We need the upper end plate of the saddle that a clamped pipe is pulled into on an underwater pipe saw. Measure x from the centreline and y rearward from the saddle's face.

A toothed V gripper, 10 mm thick, lies on top. Its edge makes 120 degrees with the apex at y = 135, before a 150 mm radius rounds it, and ends at x = ±246. Its screws are M10, at (±120, 106) and (±215, 52). Only the gripper may touch the pipe, which is up to 955 mm across.

Below stand two side walls, 10 mm thick with outer faces at x = ±295, from y = 45 to 435. Square 40 mm posts stand ahead of them. At y = 435 a deck 640 mm wide carries on, flush on top. A 15 mm lifting plate stands on the centreline from y = 200 to 410 and pulls up with 8.3 kN.

The pipe pushes the gripper rearward with up to 23 kN. Salt water; 12 a year.

The plate must back the gripper, close the top of the saddle and join the deck, so it is one flat piece that is welded to walls, posts and deck. I cut it by plasma from 20 mm 6061-T6, which welds well and needs no tooling for 12 a year.

The thickness is enough to thread the plate for the four M10 gripper screws, so no nuts are needed underneath. Shared evenly, 23 kN puts 5.8 kN of shear on each screw.

The V follows the gripper's angle but is set back 5 mm along y, so the pipe meets the teeth and not the plate. At the front the plate is 606 mm wide. At the rear it is 640 mm wide, to run on into the deck. Between the two, the flanks go straight out to a width of 688 mm at y = 175, turn there on an 80 mm radius and come straight in again. That overhangs the posts by at least 11 mm and the side walls by at least 20 mm, and leaves a ledge for the weld. The cut edges are broken by 0.4 mm for hands and coating.

The part in OpenSCAD (millimetres):

```openscad
// Saddle top.

$fn = 360;

EDGE_BREAK = 0.4;  // at 45 degrees on cut edges, for hands, hoses and the powder coat
FRAME_X = 295;
HEAVY_T = 20;
DECK_X = 320;
DECK_Y = 435;
V_APEX = 135;
V_ANGLE = 30;
V_R = 150;
V_SETBACK = 5;
V_SLOPE = tan(V_ANGLE);
GRIPPER_SCREWS = [for (s = [1, -1], p = [[120, 106], [215, 52]]) [s * p.x, p.y]];
eps = 0.01;

function unit(v) = v / norm(v);

// The points of a corner [x, y, r] of a counterclockwise outline, moved inwards by inset.
function corner(before, at, after, inset) =
    let (
        b = [at.x, at.y],
        r = at[2],
        u = unit([before.x, before.y] - b),
        v = unit([after.x, after.y] - b),
        half = acos(u * v) / 2,
        turn = sign(cross(v, u)),  // 1 at an outer corner, -1 at an inner one
        inwards = unit(u + v) / sin(half),
        centre = b + inwards * r,
        start = atan2(turn * u.x, -turn * u.y),
        sweep = turn * (180 - 2 * half),
        steps = ceil($fn * abs(sweep) / 360)
    )
    r == 0
        ? [b + inwards * turn * inset]
        : [for (k = [0 : steps])
            let (a = start + sweep * k / steps)
            centre + (r - turn * inset) * [cos(a), sin(a)]];

// A polygon; the third number rounds that corner.
function outline(corners, inset = 0) =
    let (n = len(corners))
    [for (k = [0 : n - 1])
        each corner(corners[(k + n - 1) % n], corners[k], corners[(k + 1) % n], inset)];

// A flat piece with the edges of its two outer faces broken.
module flat_piece(corners, thickness) {
    levels = [
        [0, EDGE_BREAK],
        [EDGE_BREAK, 0],
        [thickness - EDGE_BREAK, 0],
        [thickness, EDGE_BREAK]
    ];
    n = len(outline(corners));
    polyhedron(
        points = [for (l = levels) each [for (p = outline(corners, l[1])) [p.x, p.y, l[0]]]],
        faces = [
            [for (i = [0 : n - 1]) i],
            [for (i = [n - 1 : -1 : 0]) 3 * n + i],
            for (k = [0 : 2], i = [0 : n - 1])
                let (j = (i + 1) % n)
                each [
                    [k * n + i, (k + 1) * n + i, (k + 1) * n + j],
                    [k * n + i, (k + 1) * n + j, k * n + j]
                ]
        ],
        convexity = 4
    );
}

// The saddle's V, from left to right, so far behind the grippers' edge.
function vee(x, behind) = [
    [-x, V_APEX + behind - x * V_SLOPE, 6],
    [0, V_APEX + behind, V_R],
    [x, V_APEX + behind - x * V_SLOPE, 6]
];

flank = [[345, 170, 80], [DECK_X, DECK_Y, 0]];

front = vee(260, V_SETBACK);
edge = concat([[FRAME_X + 8, front[0].y, 6]], flank);
mirrored_edge = [for (k = [len(edge) - 1 : -1 : 0]) [-edge[k].x, edge[k].y, edge[k][2]]];

difference() {
    flat_piece(concat(front, edge, mirrored_edge), HEAVY_T);
    for (p = GRIPPER_SCREWS)
        translate([p.x, p.y, -eps])
            cylinder(d = 10, h = HEAVY_T + 2 * eps);  // M10
}
```
